The hollow handle of a kettle is open along its top and back and needs closing. Datum is the jug's axis and top edge. The opening's edge, 24 mm wide inside, runs level at height -8.5 from x 74, turns at x 125 and slopes to x 138 at -124.5; the part has 6 mm above that edge, less a 0.5 mm metal trim that clips round it. It guides a 21 x 14 mm button at x 101.5, which moves 3 mm and whose lugs stop at height -15.5. It also closes the open-topped bearings of a rocker, 2.5 mm trunnions at x 83.5, -23, y ±2.6. For fastening, the handle offers a window edge at x 79, height -13, 7.4 mm wide; ribs facing forward at x 86, y ±12; and a floor from -127 up to -124.7 with a 1.8 x 14.4 mm slot at x 142 and a hole for a 2.9 mm screw at x 137. Thumb pushes reach 10 N; 200,000 a year.

The handle carries the jug, so this part only has to close, guide and snap. PP does that cheaply and bends without cracking. The shell is 1.6 mm thick and follows the trim's inside, with lips that drop 2 mm into the handle to locate it.

The button runs in a sleeve with 0.2 mm of play a side, down to height -15.5, where its lugs stop. Two ribs end 0.1 mm above the rocker's trunnions and keep them in their bearings.

In front, a hook catches 0.7 mm under the window's edge. It could back out again, so two lugs stand against the handle's ribs and block that way. At the far end a toe enters the slot, and one screw from below pulls into a 6 mm boss. Only that screw shows, under the grip.

Slides form the hook's barb and pass over the boss. The gate is on the front end, which stops 0.5 mm short of the trim's, so its vestige stays hidden.

The model, in FreeCAD:

```python
"""Handle cover."""

import FreeCAD as App
import Part
from FreeCAD import Vector
from math import acos, cos, radians, sin, tan

SHEET = 0.5
PLAY = 0.2
DRAFT = 0.6  # on ribs, bosses and bores
BOSS = 6
PP_PILOT = 2.2
HANDLE_W = 28
SPINE_X = 79
ARM_TOP = -2.5
GRIP_END = -127
BACK_X = 130.5
GRIP_LEAN = 6.5
TRIM_X, TRIM_END, TRIM_H, TRIM_BEND, TRIM_ARCH = 73.5, -124.5, 6, 6, 50
TRIM_Z = ARM_TOP - TRIM_H
TOE_DEPTH, TOE_W, SNAP_Z, LUG_X, GRIP_SCREW_X, GRIP_BOSS_TOP = 2.4, 14, -13, 86, 137, -116  # these hold the cover
COVER_X = TRIM_X + 0.5  # the cover ends short of the trim, to leave room for its gate's vestige
BUTTON_X = 101.5
BUTTON_L = 21
BUTTON_W = 14
GUIDE_LOW = -15.5
TOGGLE_X = 83.5
TOGGLE_Z = -23
CRADLE_Y = 2.6
TRUNNION = 2.5
CRADLE_TOP = TOGGLE_Z + (TRUNNION + PLAY) / 2


def lean(depth):
    return abs(depth) * tan(radians(DRAFT))


def crown(width, foot, top, arch, corner, side_angle):
    """A section of the handle: leaning sides from foot up, and an arched top."""
    side = radians(side_angle)
    # the corner's arc runs from the side's normal round to the arch's
    reach = width / 2 * cos(side) + (foot - top + arch) * sin(side) - corner
    end = side + acos(reach / (arch - corner))
    y, z = (arch - corner) * cos(end), top - arch + (arch - corner) * sin(end)
    right = [Vector(0, width / 2, foot)]
    for angle in (side, (side + end) / 2, end):
        right.append(Vector(0, y + corner * cos(angle), z + corner * sin(angle)))
    left = [Vector(0, -v.y, v.z) for v in right]
    curves = [
        Part.LineSegment(right[0], right[1]),
        Part.Arc(right[1], right[2], right[3]),
        Part.Arc(right[3], Vector(0, 0, top), left[3]),
        Part.Arc(left[3], left[2], left[1]),
        Part.LineSegment(left[1], left[0]),
        Part.LineSegment(left[0], right[0]),
    ]
    return Part.Wire([c.toShape() for c in curves])


def post(d, root, tip, x):
    """A round boss or bore that narrows by the draft from root to tip."""
    return Part.makeCone(
        d / 2, d / 2 - lean(tip - root), abs(tip - root), Vector(x, 0, root), Vector(0, 0, tip - root)
    )


def rectangle(x, y, length, width, z):
    a, b = length / 2, width / 2
    corners = [(x - a, y - b), (x + a, y - b), (x + a, y + b), (x - a, y + b), (x - a, y - b)]
    return Part.makePolygon([Vector(u, v, z) for u, v in corners])


def rib(x, y, root, tip, places):
    """Oblong ribs that narrow by the draft from root to tip."""
    d = 2 * lean(tip - root)
    return Part.makeCompound([
        Part.makeLoft([rectangle(u, v, x, y, root), rectangle(u, v, x - d, y - d, tip)], True, True)
        for u, v in places
    ])


def plate(points, half):
    """An outline in x and z, extruded by half to each side of the middle."""
    wire = Part.makePolygon([Vector(x, -half, z) for x, z in points + points[:1]])
    return Part.Face(wire).extrude(Vector(0, 2 * half, 0))


def back(z, depth):
    """The point at height z that lies so deep under the back of the grip."""
    return BACK_X + (ARM_TOP - z) * tan(radians(GRIP_LEAN)) - depth / cos(radians(GRIP_LEAN)), z


def trim_path():
    x, z = back(TRIM_Z, TRIM_H)
    t = TRIM_BEND * tan(radians((90 - GRIP_LEAN) / 2))
    middle = radians((90 + GRIP_LEAN) / 2)
    bend_start = Vector(x - t, 0, z)
    bend_middle = Vector(x - t + TRIM_BEND * cos(middle), 0, z - TRIM_BEND + TRIM_BEND * sin(middle))
    bend_end = Vector(x + t * sin(radians(GRIP_LEAN)), 0, z - t * cos(radians(GRIP_LEAN)))
    end_x, end_z = back(GRIP_END - 22, TRIM_H)
    return Part.Wire([
        Part.makeLine(Vector(60, 0, TRIM_Z), bend_start),
        Part.Arc(bend_start, bend_middle, bend_end).toShape(),
        Part.makeLine(bend_end, Vector(end_x, 0, end_z)),
    ])


def sweep(section):
    """Sweep a section, drawn in y and z about the origin, along the trim."""
    return trim_path().makePipeShell([section.translated(Vector(60, 0, TRIM_Z))], True, False)


def trim_form(inset, foot=0):
    """All that lies inset under the trim's outer face, down to foot above its edge."""
    return sweep(crown(
        HANDLE_W - 2 * (inset + foot * tan(radians(5))), foot, TRIM_H - inset, TRIM_ARCH - inset, max(1.5 - inset, 0.8), 5
    ))


def trim_span():
    """A block from end to end of the trim."""
    block = plate(
        [(TRIM_X - 0.1, 0), (TRIM_X, TRIM_Z), (SPINE_X, TRIM_Z), (SPINE_X + 0.3, -37),
         (100, TRIM_END + 0.4), (160, TRIM_END - 0.2), (160, 0)],
        HANDLE_W,
    )
    corner = Vector(TRIM_X, 0, TRIM_Z)
    edge = min(block.Edges, key=lambda e: (e.CenterOfMass - corner).Length)
    return block.makeFillet(2, [edge])


def button_outline(gap, z):
    a, b = BUTTON_L / 2 + gap, BUTTON_W / 2 + gap
    r, s = 6.5 + gap, 2.5 + gap
    corners = [(a - s, b - s, s, 0), (r - a, b - r, r, 90), (r - a, r - b, r, 180), (a - s, s - b, s, 270)]
    arcs = [
        Part.makeCircle(radius, Vector(BUTTON_X + x, y, z), Vector(0, 0, 1), start, start + 90)
        for x, y, radius, start in corners
    ]
    edges = []
    for arc, following in zip(arcs, arcs[1:] + arcs[:1]):
        edges += [arc, Part.makeLine(arc.Vertexes[-1].Point, following.Vertexes[0].Point)]
    return Part.Wire(edges)


under = ARM_TOP - 1.8
lip_points = [(10.6, -2), (11.6, -2), (11.85, SHEET), (12.5, SHEET), (12.3, 3.2), (10.1, 3.2), (10.6, -2)]
lip = sweep(Part.makePolygon([Vector(0, y, z) for y, z in lip_points])).common(
    Part.makeBox(80, HANDLE_W, 130, Vector(LUG_X + 2.5, -HANDLE_W / 2, TRIM_END + 3))
)

p = (
    trim_form(SHEET, SHEET)
    .cut(trim_form(SHEET + 1.6))
    .common(trim_span())
    .common(Part.makeBox(100, 400, 400, Vector(COVER_X, -200, -200)))
    .fuse(lip)
    .fuse(lip.mirror(Vector(0, 0, 0), Vector(0, 1, 0)))
)

# guide for the button
p = p.fuse(Part.makeLoft(
    [button_outline(1.4, GUIDE_LOW), button_outline(1.4 + lean(under - GUIDE_LOW), under)], True, True
))
p = p.cut(Part.makeLoft(
    [button_outline(PLAY, GUIDE_LOW), button_outline(PLAY - lean(ARM_TOP - GUIDE_LOW), ARM_TOP)], True, True
))

# these shut the toggle's cradles
p = p.fuse(rib(4.4, 1.6, under, CRADLE_TOP, [(TOGGLE_X + 1.2, -CRADLE_Y), (TOGGLE_X + 1.2, CRADLE_Y)]))

# lugs keep the hook from backing out
p = p.fuse(rib(3.4, 2.6, under - 0.7, GUIDE_LOW, [(LUG_X - 1.6, -10.4), (LUG_X - 1.6, 10.4)]))

# a screw from the grip's end holds the cover down
p = (
    p.fuse(post(BOSS, GRIP_BOSS_TOP, TRIM_END - 0.15, GRIP_SCREW_X))
    .cut(post(PP_PILOT, TRIM_END - 0.15, GRIP_BOSS_TOP, GRIP_SCREW_X))
    .fuse(rib(3, 1.6, GRIP_BOSS_TOP, TRIM_END, [(GRIP_SCREW_X + 3.5, 0)]))
)

# snap hook: stem and barb
x, z = SPINE_X + 0.1, SNAP_Z - PLAY
p = p.fuse(rib(2.2, 7.6, under, z, [(x + 1.1, 0)]))
p = p.fuse(plate([(x - 0.8, z), (x - 0.8, z - 0.5), (x + 0.3, z - 1.8), (x + 1, z - 1.8), (x + 2, z)], 2.7))

# toe
x = back(TRIM_END, TOE_DEPTH)[0]
p = p.fuse(plate(
    [(x - 0.7, GRIP_END + PLAY), (x + 0.7, GRIP_END + PLAY), (x + 0.7, TRIM_END + 2), (x - 0.9, TRIM_END + 14)],
    TOE_W / 2,
))

result = p.removeSplitter()
Part.show(result)
```
